Closes the charging port of a site instrument against dust and splashes, and must not get lost when open. The port is a 13 x 7 mm opening with 1 mm corners, in a wall about 2.6 mm thick; measure from its centre on the wall's outer face. The socket's mouth is 3.4 mm behind that face. A 2.6 mm hole for holding the flap lies at (16, -2), where the wall is 2.7 mm thick. All this is in a recess 40 mm wide and about 4 mm deep, whose upper edge is 8.2 mm above the centre; nothing should stand out of it. Users open it daily with gloves on, swing it through 110° and push it back, from -20 to 50 °C. Yearly need: 3,000.

It has to bend daily at -20 °C, so I press it in silicone, as one piece with its own hinge.

The plug is 0.15 mm oversize all round and holds by that squeeze. It is hollow, with a wall of about 1.3 mm, so that it gives way when pushed in, and its end is tapered to find the opening. It is 2.5 mm long and stops 0.9 mm short of the socket. A 17 x 10 mm lid covers the edge.

From one end a strap, 4 mm wide and 0.8 thick, leads to the anchor. About 5 mm of it is free to bend. The anchor's 3.8 mm barb is pulled through the 2.6 mm hole and stays behind the wall. A plain barb would leave nothing to pull it by: from shoulder to tip it would be 2.4 mm long, less than the wall's 2.7 mm, so its tip would not be out behind while the barb is still in front. So the barb has a tail 2.2 mm thick and 15 mm long. Over 12 mm of it is out behind the wall when the barb meets the hole, and it is cut off behind the barb after fitting. The tail starts on the barb's cone, 0.5 mm before the plain barb's tip: that tip would be only 1.6 mm thick, and could tear. At the other end a tab 7 mm wide rises until its underside is 2.4 mm off the wall. A gloved finger gets under it. Its tip is 3.6 mm high and ends level with the recess's edge, to within half a millimetre.

The model, in CadQuery:

```python
"""Port flap. A plug with a raised tab at one end. From the other a strap runs to a barbed anchor, which stays in the panel."""

import cadquery as cq

LEAD_IN = 0.8
PORT_WALL = 2.5  # at the recess's upper edge; draft makes it 2.6 at the port and 2.7 at the anchor
USB_OPENING = (13, 7, 1)
FLAP, FLAP_THICK, FLAP_SQUEEZE, FLAP_TAB = (17, 10, 2), 1.2, 0.15, (4.5, 7, 2.4)  # the tab: long, wide, and its tip off the panel
TETHER, ANCHOR_AT, ANCHOR_D, BARB_D = (4, 0.8), (16, -2), 2.5, 3.8
TAIL_D, TAIL_LONG = 2.2, 15  # pulls the barb through its hole, and is cut off behind it after fitting


def oblong(size, inset):
    """A rounded rectangle (width, height, radius), drawn in by its inset."""
    return (
        cq.Sketch()
        .rect(size[0] - 2 * inset, size[1] - 2 * inset)
        .vertices()
        .fillet(max(size[2] - inset, 0.2))
    )


def stack(size, levels):
    """A solid through the oblong at each (height, inset)."""
    sections = [oblong(size, inset).moved(cq.Location((0, 0, height))) for height, inset in levels]
    return cq.Workplane("XY").placeSketch(*sections).loft(ruled=True)


TAB_ROOT = -FLAP[0] / 2
PULL_TAB = [(TAB_ROOT + 0.6, 0), (TAB_ROOT, 0), (TAB_ROOT - FLAP_TAB[0], FLAP_TAB[2])]  # its underside

stem, behind = ANCHOR_D / 2 + 0.1, -PORT_WALL - 0.2
tail = behind - 1.9  # where the barb's cone has narrowed to the tail

cover = stack(FLAP, [(0, 0), (FLAP_THICK, 0.1)]).faces(">Z").edges().fillet(0.5)
plug = stack(USB_OPENING, [(-PORT_WALL, 0.2), (LEAD_IN - PORT_WALL, 0.05 - FLAP_SQUEEZE), (0, -FLAP_SQUEEZE)])
hollow = stack(USB_OPENING, [(-PORT_WALL, 1.1), (0, 1.2)])

pull_tab = (
    cq.Workplane("XZ")
    .polyline(PULL_TAB + [(x, z + FLAP_THICK) for x, z in PULL_TAB[::-1]])
    .close()
    .extrude(FLAP_TAB[1] / 2, both=True)
)

strap_start = FLAP[0] / 2 - 1
strap = (
    cq.Workplane("XY")
    .box(ANCHOR_AT[0] - strap_start, TETHER[0], TETHER[1], centered=(False, True, False))
    .translate((strap_start, ANCHOR_AT[1], 0))
)

anchor = (
    cq.Workplane("XZ", origin=(*ANCHOR_AT, 0))
    .polyline([
        (0, FLAP_THICK), (ANCHOR_D - 0.3, FLAP_THICK), (ANCHOR_D, FLAP_THICK - 0.3), (ANCHOR_D, 0),
        (stem, 0), (stem, behind), (BARB_D / 2, behind), (BARB_D / 2, behind - 0.4),
        (TAIL_D / 2, tail), (TAIL_D / 2, tail - TAIL_LONG), (0, tail - TAIL_LONG),
    ])
    .close()
    .revolve(360, (0, 0, 0), (0, 1, 0))
)

result = cover.union(plug).cut(hollow).union(pull_tab).union(strap).union(anchor)
```
